- Joins the two steering knuckles of a model truck, so one servo turns both wheels.
- Datum: midway between the knuckle pivots; x left, y aft, mm.
- Knuckle pivots at (±25.2, 0); the servo's link drives at (−14.7, 7.5).
- Every pivot is a nylon spacer, 4 across and 3 long, clamped between the neighbour above and a 7 mm screw head below.
- Moves about 8 to each side and tilts by some 3.5°.
- The link pushes or pulls with up to 16 N when the servo stalls.
- Play at the pivots shows as wander at the wheels.
- Indoors, some dust. 150 a year.

All three pivots lie in one plane, so the rod is a flat plate with three eyes. It prints flat and solid in PETG, with the layers in the plane of the load.

Thickness follows from the spacers: 2.5 mm on a length of 3 mm leaves 0.5 mm, so the clamped screws never pinch the rod. The eyes are reamed to 4.1 mm, as a printed hole would add play, and are 7.6 mm across.

The link pulls 7.5 mm off the rod's line. That moment, 16 × 7.5 = 120 N mm, is held by 2.4 N at the knuckle eyes, 50.4 mm apart. The worst section is beside the lug on the long side: 2.4 × 37 = 89 N mm. At 6 mm of width this gives 89 / 15 = 5.9 MPa, plus about 1 MPa of pull, which PETG carries easily.

The part in OpenSCAD (millimetres):

```openscad
// Tie rod.

$fn = 96;

PUSH = 0.2;
RUN = 0.3;
FRONT_AXLE = 53;
KINGPIN_X = 28;
TRAIL = 4.5;
KINGPIN_Y = FRONT_AXLE - TRAIL;
ARM_L = 17.5;
ARM_IN = 2.8;
// each reamed eye turns on a spacer that its screw clamps
SLEEVE = [4, 3];
EYE_D = 4.1;
EYE_R = 3.8;
ROD_HALF = 3;
ROD_T = SLEEVE[1] - RUN - PUSH;
ROD_Y = KINGPIN_Y + ARM_L;
LINK_L = 20;
LINK_Y = ROD_Y + 7.5;
SERVO_OFFSET = 5.3;
ROD_EYES = [
    [KINGPIN_X - ARM_IN, 0],
    [ARM_IN - KINGPIN_X, 0],
    [SERVO_OFFSET - LINK_L, LINK_Y - ROD_Y]
];

eye = ROD_EYES[0][0];
lug = ROD_EYES[2];

module rod_profile() {
    difference() {
        union() {
            square([2 * eye, 2 * ROD_HALF], center = true);
            translate([lug[0] - ROD_HALF, 0])
                square([2 * ROD_HALF, lug[1]]);
            for (p = ROD_EYES)
                translate(p) circle(r = EYE_R);
        }
        for (p = ROD_EYES)
            translate(p) circle(d = EYE_D);
    }
}

module rod() {
    translate([0, 0, -ROD_T])
        linear_extrude(height = ROD_T)
            rod_profile();
}

rod();
```
